The base of a maglev vacuum pump joins (millimetres, heights from the pump's underside) a cover at 20 (six M6 screws on Ø224, from 10°), a bearing column at 66 (Ø139.96 foot, eight M6 on Ø158) and a Ø350 drum at 66 (Ø252 bore, ten M10 on Ø320 at 8, 49, 95, 126, 162° and opposite). Its side carries, 43 high, a KF25 outlet at 210° (Ø27.9 spigot, M4 on a 34 square) and connectors for the column's leads at 144° and 60° (Ø35 and Ø20 openings, larger flange 42.9, M3 on 34.9 and 23 squares), and an M10 x 1 purge port at 180°, 38 high. Inside, 46 high and 79 mm from the axis, a thermistor at 247.5° and the earth screw at 292.5°, both M5, go in from below. Corrosive exhaust arrives outside the column's Ø176 flange, coil heat leaves through the cover, and a seized rotor puts 19 kNm on four M12 carrier bolts reaching 20 in on Ø320, at 75, 105, 255 and 285°; 500 a year.

This part is a junction for gas, cables, heat and force. I turn it from 6061-T6 bar, which conducts the coil heat and has no casting pores to leak, then cut all ports in one five-axis set-up; gas-side faces are nickel plated. The 46 mm between joints just takes the 42.9 mm connector flange, on flats 172 mm from the axis. Both connectors open into a wiring room 176 mm across. Exhaust stays apart: a 24 mm drilling comes down 108 mm from the axis, leaves 8 mm of wall to that room and meets the 22 mm outlet bore. A 140 mm bore centres the column and a lip 4 mm high the drum. In a seizure each carrier bolt takes 19,000 / (4 × 0.16) = 30 kN; on 12 × 20 mm of thread that is 124 MPa, under half the alloy's yield of about 275 MPa.

The model, in build123d:

```python
"""Base."""

from math import cos, radians, sin, tan
from build123d import *

DRUM_R = 175
BASE_Z = 66
COVER_Z = 20
EXHAUST_R, CHAMBER_R, CHAMBER_Z = 126, 88, 46
RING_SEAL_R = 135
SEAL_W = 5.2
SEAL_H = 3.05
PORT_SEAL_W = 2.6
PORT_SEAL_H = 1.5
BOLT_R, BASE_SCREW_ANGLES = 160, (8, 49, 95, 126, 162)
FLAT_R = 172
PORT_Z = 43
PAD_HOLES = 34
SPIGOT_R = 14
SPIGOT_L = 6
OUTLET_ANGLE = 210
OUTLET_BORE = 22
PURGE_ANGLE = 180
PURGE_Z = 38
SPOT_R = 174
CONNECTORS = {"Connector": (144, 42.9, 34.9, 35, 38, 3.3, (3, 6, 7, 8, 7, 8, 7, 6, 3)),
              "Motor connector": (60, 28.6, 23, 20, 22, 4.5, (1, 2, 1))}
THERMISTOR_AT, EARTH_AT = (79, 247.5), (79, 292.5)  # radius and angle
FOOT_R = 70
PURGE_THREAD = (10, 1, -18, -PORT_SEAL_H - 2)
UP = (0, 0, 1)
DOWN = (0, 0, -1)


def polar(r, angle, z=0):
    return r * cos(radians(angle)), r * sin(radians(angle)), z


def circle(r, count, z, start=0):
    return [polar(r, start + 360 * i / count, z) for i in range(count)]


def port(r, angle, z):
    """A plane on the side of the base that faces outward."""
    return Plane(polar(r, angle, z), x_dir=polar(1, angle + 90), z_dir=polar(1, angle))


def corners(w, h, z=0, centre=(0, 0)):
    return [(centre[0] + i * w / 2, centre[1] + j * h / 2, z) for i, j in ((-1, -1), (1, -1), (1, 1), (-1, 1))]


def plain(places, along, d, depth, **more):
    return dict(holes=places, along=along, d=d, depth=depth, **more)


def tapped(places, along, size, length, depth=None, pitch=None, **more):
    pitch = pitch or {3: 0.5, 4: 0.7, 5: 0.8, 6: 1, 8: 1.25, 10: 1.5, 12: 1.75}[size]
    return plain(places, along, round(size - pitch, 1), depth or length + 3 * pitch,
                 tap=size, tap_depth=length, pitch=pitch, **more)


def section(points):
    """Half section about z. A point is (r, z), (r, z, chamfer) or (r, z, 0, radius)."""
    with BuildSketch() as sketch:
        Polygon(*[p[:2] for p in points], align=None)
        for r, z, *size in points:
            if any(size):
                corner = sketch.vertices().sort_by_distance((r, z))[0]
                (chamfer if size[0] else fillet)(corner, size[-1])
    return Plane.XZ * sketch.sketch


def drill(*patterns):
    """Cuts hole patterns into the part being built; threads stand at their major diameter."""
    for h in patterns:
        r, depth = h["d"] / 2, h["depth"]
        mouth, start = h.get("tap", h["d"]) / 2, h.get("counterbore", (0, 0))
        shape = [(0, 0), (start[0] / 2, 0), (start[0] / 2, start[1])] if start[0] else [(0, 0)]
        shape += [(mouth, start[1])]
        if h.get("tap_depth", depth) < depth:
            shape += [(mouth, h["tap_depth"]), (r, h["tap_depth"]), (r, depth)]
        else:
            shape += [(mouth, depth)]
        hole = revolve(section(shape + [(0, depth + r / tan(radians(59)))]), Axis.Z, mode=Mode.PRIVATE)
        with Locations(*[Plane(p, z_dir=h["along"]) for p in h["holes"]]):
            add(hole, mode=Mode.SUBTRACT)


def groove(r, z, w, h):
    """A groove in a face that looks up, as met going inward."""
    return [(r + w, z), (r + w, z - h), (r, z - h), (r, z)]


def base_screws(z):
    return [polar(BOLT_R, a + side, z) for side in (0, 180) for a in BASE_SCREW_ANGLES]


OUTLET, PURGE = port(FLAT_R, OUTLET_ANGLE, PORT_Z), port(SPOT_R, PURGE_ANGLE, PURGE_Z)
SOCKETS = {name: port(FLAT_R, sizes[0], PORT_Z) for name, sizes in CONNECTORS.items()}
PADS = {"Port": (OUTLET, 2 * SPIGOT_R), **{name: (SOCKETS[name], sizes[3]) for name, sizes in CONNECTORS.items()}}  # flat, spigot
BASE = [(CHAMBER_R, COVER_Z, 1), (DRUM_R, COVER_Z, 0.3), (DRUM_R, BASE_Z, 1), *groove(RING_SEAL_R, BASE_Z, SEAL_W, SEAL_H),
        (EXHAUST_R - 0.03, BASE_Z), (EXHAUST_R - 0.03, BASE_Z + 4, 0.5), (EXHAUST_R - 5, BASE_Z + 4),
        (EXHAUST_R - 5, BASE_Z), (FOOT_R, BASE_Z, 1), (FOOT_R, CHAMBER_Z, 1), (CHAMBER_R, CHAMBER_Z)]
BASE_SCREWS = plain(base_screws(COVER_Z), UP, 11, BASE_Z - COVER_Z + 1, counterbore=(18, 14))
COLUMN_TAPS = tapped(circle(79, 8, BASE_Z), DOWN, 6, 12)
COVER_TAPS = tapped(circle(112, 6, COVER_Z, 10), UP, 6, 14)
MOUNT_TAPS = tapped([polar(BOLT_R, a, COVER_Z) for a in (255, 285, 75, 105)], UP, 12, 24)
BASE_BORES = [(OUTLET, OUTLET_BORE, 68), (*PADS["Port"], SPIGOT_L + 1), *[(*PADS[name], FLAT_R - CHAMBER_R + 3) for name in SOCKETS],
              *[(face, d + 2 * PORT_SEAL_W, PORT_SEAL_H) for face, d in PADS.values()],
              (PURGE.offset(2), 20, 2), (PURGE, 10 + 2 * PORT_SEAL_W, PORT_SEAL_H)]
PURGE_TAP = tapped([tuple(PURGE.origin)], tuple(-PURGE.z_dir), PURGE_THREAD[0], 20, SPOT_R - CHAMBER_R + 1, PURGE_THREAD[1])
THERMISTOR_TAP = tapped([polar(*THERMISTOR_AT, CHAMBER_Z)], UP, 5, 10)
EARTH_TAP = tapped([polar(*EARTH_AT, CHAMBER_Z)], UP, 5, 10)


def pad_taps(face, square, size, length):
    return tapped([tuple(face.from_local_coords(p)) for p in corners(square, square)], tuple(-face.z_dir), size, length)


OUTLET_TAPS = pad_taps(OUTLET, PAD_HOLES, 4, 9)
CONNECTOR_TAPS = [pad_taps(SOCKETS[name], sizes[2], 3, 7) for name, sizes in CONNECTORS.items()]
BASE_HOLES = [BASE_SCREWS, COLUMN_TAPS, COVER_TAPS, MOUNT_TAPS, THERMISTOR_TAP, EARTH_TAP, PURGE_TAP, OUTLET_TAPS,
              *CONNECTOR_TAPS, plain([polar(108, OUTLET_ANGLE, BASE_Z)], DOWN, 24, BASE_Z - PORT_Z + 4)]

with BuildPart() as base:
    revolve(section(BASE), Axis.Z)
    for face, _ in PADS.values():
        split(bisect_by=face, keep=Keep.BOTTOM)
    for face, d, depth in BASE_BORES:
        with BuildSketch(face):
            Circle(d / 2)
        extrude(amount=-depth, mode=Mode.SUBTRACT)
    drill(*BASE_HOLES)

result = base.part
```
